In a rubber-tracked robot, each lower roller turns between two rocker plates. Design the fixed axle it runs on.

- The plates are 6 mm thick, with 76 mm between their inner faces and reamed 10 mm holes. The axle must also tie them together.
- The roller has two 6002 bearings (15 mm bore, 9 mm wide). Their outer faces lie 16 mm either side of the middle between the plates, and a ring keeps them apart.
- The roller runs between two rows of track lugs, so it must not wander sideways.
- Worst load: half of a 330 kg loaded robot on one roller, 1,620 N, when it stands on a kerb's edge.
- Mud and water; the roller must be replaceable with hand tools.
- Eight per robot, so 800 a year.

Each bearing passes on 810 N, 11.5 mm from the middle, and each plate takes it at 41 mm. The bending moment is 810 × 29.5 = 24 N m, which gives 72 MPa in a 15 mm shaft. In 42CrMo4 that leaves a wide margin for shocks.

The axle is turned from bar, 87 mm long. A 20 mm collar, 22 mm long, fills the space between one plate and the first bearing and places the roller. From there the shaft is 15 mm, so both bearings slide on from one side, followed by a loose spacer. The shaft ends 0.3 mm short of the second plate, so the plate clamps spacer and bearings and not the shoulder.

A 9.95 mm spigot at each end sits in the plate's hole and stops 0.5 mm below its outer face. A flanged screw in the M6 thread there pulls the plate tight. Removing one plate frees the roller.

The model, in CadQuery:

```python
"""Roller axle."""

import math
import cadquery as cq

PITCH = {3: 0.5, 4: 0.7, 5: 0.8, 6: 1, 8: 1.25, 10: 1.5, 12: 1.75, 16: 2}
TAP_DRILL = {3: 2.5, 4: 3.3, 5: 4.2, 6: 5, 8: 6.8, 10: 8.5, 12: 10.2, 16: 14, 20: 18.5, 13.16: 11.8}  # M20 is fine, 1.5
DRILL_POINT = 140
WHEEL_BEARING = (15, 32, 9)  # 6002, sealed
LEAD_IN = 0.5
SNUG = 0.05
HUB_WIDTH = 32
ARM_PLATE = 6
ROCKER_U = 38
PIN_D = 10


def tapped(d, depth):
    """Blind thread down from the origin, with the tap drill's run-out and point."""
    core, end = TAP_DRILL[d] / 2, depth + 2.5 * PITCH[d]
    point = core / math.tan(math.radians(DRILL_POINT / 2))
    return (
        cq.Workplane("XZ")
        .polyline([(0, 0), (0, -end - point), (core, -end), (core, -depth), (d / 2, -depth), (d / 2, 0)])
        .close()
        .revolve(360, (0, 0, 0), (0, 1, 0))
    )


# A bar between two plates, with a spigot in each and a thread in both ends.
end = ROCKER_U + ARM_PLATE - 0.5

spigots = (
    cq.Workplane("XY", origin=(0, 0, -end))
    .circle((PIN_D - SNUG) / 2)
    .extrude(2 * end)
    .faces("<Z or >Z")
    .edges()
    .chamfer(LEAD_IN)
)
collar = (
    cq.Workplane("XY", origin=(0, 0, -ROCKER_U))
    .circle(20 / 2)
    .extrude(ROCKER_U - HUB_WIDTH / 2)
    .faces("<Z or >Z")
    .edges()
    .chamfer(LEAD_IN)
)
journal = (
    cq.Workplane("XY", origin=(0, 0, -HUB_WIDTH / 2))
    .circle(WHEEL_BEARING[0] / 2)
    .extrude(HUB_WIDTH / 2 + ROCKER_U - 0.3)
    .faces(">Z")
    .edges()
    .chamfer(LEAD_IN)
)

thread = tapped(6, 14).translate((0, 0, end))
axle = spigots.union(collar).union(journal).cut(thread).cut(thread.mirror("XY"))

result = axle
```
